Please design the back half of a wall-hung dosing unit: mains inside, hosed down outside (IP55), 2 kg in all, 4,000 a year. Datum: middle of the door's face, z forward, mm.

- Door: 168 x 210, corners R28; its 2.5 skirt ends at z -12. Just inside the skirt, a 4.6 groove with its floor at z -2.5 holds a 5 mm sponge cord.
- Hinge: 4 mm pins at x -89.5, z -12. Door lugs, 5.5 wide, stand in fours, 17.5 apart, about y ±45.
- M4 door screws: from the right, y ±67, z -27, through 18 mm wide tabs.
- On the floor: supply (38,0) (38,-84); terminals (±20,79); fuse (3,-10); clips (-62.5,45) (-54.5,5) (-30,-85).
- Behind: bracket screws (±42,±70); locking wall screw (0,-42), head 8.5; 8 mm sound vent (20,38).
- Below, z -34.5: 22 mm gland hole x 0, 12 mm grommet hole x -38.
- A motor reaches z -46.5.

Mains inside asks for a flame-retardant plastic, and the many bosses and entries ask for moulding: ABS V0, walls 2.5 mm, sides drafted 1 degree.

The mould parts at a flange at z -12, where the door's skirt lands. Inside it a tongue rises to z -5.8 and presses the cord from 5 to 3.3 mm, a squeeze of 34%. The floor's inner face lies at z -49.5, 3 mm behind the motor.

Three knuckles, 11.5 wide, fill the 12 mm spaces between each four lugs. Slides core their bores and the cable entries.

Screws must not let water in. The bracket's holes end 1.4 mm below the tops of their inner bosses. The M4 inserts sit in blind holes in the right side, and grooves from behind core out their bosses, which would otherwise be thick lumps. Components stand on 7.5 mm bosses. The locking screw passes through a 12 mm hole, which is plugged afterwards.

CAD program (FreeCAD, mm):

```python
"""Box."""

import math

import FreeCAD as App
import Part
from FreeCAD import Vector

CASE_W = 168
CASE_H = 210
CASE_R = 28
WALL, DRAFT, RIB_DRAFT = 2.5, 1, 0.6
DOOR_D, CASE_D, SKIRT_PLAY = 12, 52, 0.3
TONGUE_Z = -5.8
HINGE_X = -89.5
HINGE_YS = (45, -45)
HINGE_PITCH = 17.5
HINGE_PIN_D = 4
KNUCKLE_D = 10
KNUCKLE_W = 11.5
KNUCKLE_BORE = HINGE_PIN_D + 0.25
DOOR_SCREW_YS = (67, -67)
DOOR_SCREW_Z = -27
TAB_W = 18
PAD_X = 81.6
PAD_D = 10
INSERT_HOLE = 5
INSERT_L = 8
GLAND_Z = -34.5
GLAND_HOLE = 22
PROBE_X, PROBE_HOLE = -38, 12  # entry for the tank probe's lead
BOSS_H = 7.5  # on the box's floor
VENT_AT, VENT_HOLE = (20, 38), 8  # lets the beeper's sound out through a membrane
SUPPLY_AT, SUPPLY_HOLES = (38, -42), [(0, 42), (0, -42)]
STRIP_AT = (0, 79)
STRIP_HOLES = [(-20, 0), (20, 0)]
FUSE_AT, FUSE_HOLES = (3, -10), [(0, 0)]
BRACKET_HOLES = [(x, y) for x in (-42, 42) for y in (-70, 70)]
LOCK_AT, ACCESS_HOLE = (0, -42), 12  # a third wall screw, driven through the open box, keeps the unit from lifting
CLIP_REACH = 8
BOX_CLIPS = {"signal": (-62.5, 45), "supply": (-54.5, 5), "probe": (PROBE_X + CLIP_REACH, -85)}
FLOOR_Z = WALL - CASE_D


def lean(height, angle=DRAFT):
    return abs(height) * math.tan(math.radians(angle))


def about(centre, places):
    return [(centre[0] + x, centre[1] + y) for x, y in places]


def outline(w, h, r, z, at):
    """The wire of a rectangle with corners r, at height z."""
    x, y = w / 2 - r, h / 2 - r
    corners = [Vector(at[0] + i * x, at[1] + j * y, z) for i, j in ((1, 1), (-1, 1), (-1, -1), (1, -1))]
    if not r:
        return Part.makePolygon(corners + corners[:1])
    starts = [Vector(r, 0, 0), Vector(0, r, 0), Vector(-r, 0, 0), Vector(0, -r, 0)]
    edges = []
    for i in range(4):
        n = (i + 1) % 4
        edges.append(Part.makeCircle(r, corners[i], Vector(0, 0, 1), 90 * i, 90 * (i + 1)))
        edges.append(Part.LineSegment(corners[i] + starts[n], corners[n] + starts[n]).toShape())
    return Part.Wire(edges)


def block(w, h, r, z0, z1, at=(0, 0), draft=DRAFT):
    """A rectangle with corners r, w x h at z0, that narrows toward z1."""
    inset = lean(z1 - z0, draft)
    foot = outline(w, h, r, z0, at)
    top = outline(w - 2 * inset, h - 2 * inset, r - inset if r else 0, z1, at)
    return Part.makeLoft([foot, top], True, True)


def post(d, z0, z1, places):
    """Round bosses, d across at z0, that narrow toward z1."""
    return [Part.makeCone(d / 2, d / 2 - lean(z1 - z0, RIB_DRAFT), z1 - z0, Vector(x, y, z0)) for x, y in places]


def hole(d, z0, z1, places):
    return [Part.makeCylinder(d / 2, abs(z1 - z0), Vector(x, y, min(z0, z1))) for x, y in places]


def case_block(inset, z0, z1, draft=DRAFT):
    return block(CASE_W - 2 * inset, CASE_H - 2 * inset, CASE_R - inset, z0, z1, draft=draft)


def round_bottom(shape, z, r):
    """Fillets the edges that lie at height z."""
    edges = [e for e in shape.Edges if all(abs(v.Z - z) < 1e-4 for v in e.Vertexes)]
    return shape.makeFillet(r, edges)


def prism(points, along):
    return Part.Face(Part.makePolygon(points + points[:1])).extrude(along)


def hinge_eye(d, width, arm):
    """One eye of a hinge about the y axis, with its arm, drafted both ways from the axis."""
    side = width / 2 - lean(12)
    profile = [(-width / 2, 0), (-side, -12), (side, -12), (width / 2, 0), (side, 12), (-side, 12)]
    sides = prism([Vector(-20, y, z) for y, z in profile], Vector(40, 0, 0))
    barrel = Part.makeCylinder(d / 2, 2 * width, Vector(0, -width, 0), Vector(0, 1, 0))
    web = prism([Vector(x, -width, z) for x, z in arm], Vector(0, 2 * width, 0))
    return barrel.fuse(web).common(sides)


def rod(d, x, z, y0, y1):
    return Part.makeCylinder(d / 2, abs(y1 - y0), Vector(x, min(y0, y1), z), Vector(0, 1, 0))


def beside(d, x, y, length):
    """A cylinder on a door screw's axis, from x toward the outside of the case."""
    return Part.makeCylinder(d / 2, length, Vector(x + length, y, DOOR_SCREW_Z), Vector(-1, 0, 0))


BOX_SCREWS = about(SUPPLY_AT, SUPPLY_HOLES) + about(STRIP_AT, STRIP_HOLES) + about(FUSE_AT, FUSE_HOLES)
BOX_INSET = WALL + SKIRT_PLAY

reach = INSERT_L + WALL
room = round_bottom(case_block(BOX_INSET + WALL, -DOOR_D, FLOOR_Z), FLOOR_Z, 1.5)
for y in DOOR_SCREW_YS:
    pad_w = PAD_D + 2 * lean(FLOOR_Z - DOOR_SCREW_Z, RIB_DRAFT)
    room = room.cut(block(2 * reach, pad_w, 0, FLOOR_Z, DOOR_SCREW_Z, (PAD_X - 0.3, y), RIB_DRAFT))
    room = room.cut(beside(PAD_D, PAD_X - reach, y, reach))

box = case_block(0, -DOOR_D, -DOOR_D - WALL)
for y in DOOR_SCREW_YS:
    box = box.cut(block(10, TAB_W + 1, 0, -DOOR_D - WALL, -DOOR_D, (CASE_W / 2, y)))
box = box.fuse(case_block(BOX_INSET, -DOOR_D, -CASE_D)).removeSplitter()
box = round_bottom(box, -CASE_D, 4)
box = box.fuse(case_block(BOX_INSET, -DOOR_D, TONGUE_Z, 3))
box = box.cut(case_block(BOX_INSET + WALL - lean(TONGUE_Z + DOOR_D, 2), TONGUE_Z, -DOOR_D, 2))

eye = hinge_eye(KNUCKLE_D, KNUCKLE_W, [(0, 0), (0, -KNUCKLE_D / 2), (10, -3.5), (10, 0)])
for y in HINGE_YS:
    for k in (-1, 0, 1):
        box = box.fuse(eye.translated(Vector(HINGE_X, y + k * HINGE_PITCH, -DOOR_D)))
for y in DOOR_SCREW_YS:
    box = box.fuse(beside(PAD_D - 1.6, PAD_X - 1, y, 1))

box = box.cut(room)
for y in HINGE_YS:
    box = box.cut(rod(KNUCKLE_BORE, HINGE_X, -DOOR_D, y * 0.3, y * 3))
for d, x in ((GLAND_HOLE, 0), (PROBE_HOLE, PROBE_X)):
    box = box.cut(rod(d, x, GLAND_Z, -CASE_H, 6.5 - CASE_H / 2))
for y in DOOR_SCREW_YS:
    box = box.cut(beside(INSERT_HOLE, PAD_X - INSERT_L - 0.5, y, 40))
    # Grooves in the box's side that core out the insert bosses from behind.
    box = box.cut(block(2 * INSERT_L, 5.5, 1, -CASE_D, DOOR_SCREW_Z - 4.6, (PAD_X, y)))

box = box.multiFuse(post(6.5, FLOOR_Z, FLOOR_Z + BOSS_H, [*BOX_SCREWS, *BOX_CLIPS.values()]))
box = box.cut(hole(2.3, FLOOR_Z + BOSS_H, FLOOR_Z - 0.7, [*BOX_SCREWS, *BOX_CLIPS.values()]))
box = box.cut(hole(VENT_HOLE, FLOOR_Z, -CASE_D, [VENT_AT]))
box = box.cut(hole(ACCESS_HOLE, FLOOR_Z, -CASE_D, [LOCK_AT]))
box = box.multiFuse(post(7.5, FLOOR_Z, FLOOR_Z + BOSS_H, BRACKET_HOLES))
box = box.cut(hole(2.8, -CASE_D, FLOOR_Z + BOSS_H - 1.4, BRACKET_HOLES))

result = box.removeSplitter()
Part.show(result)
```
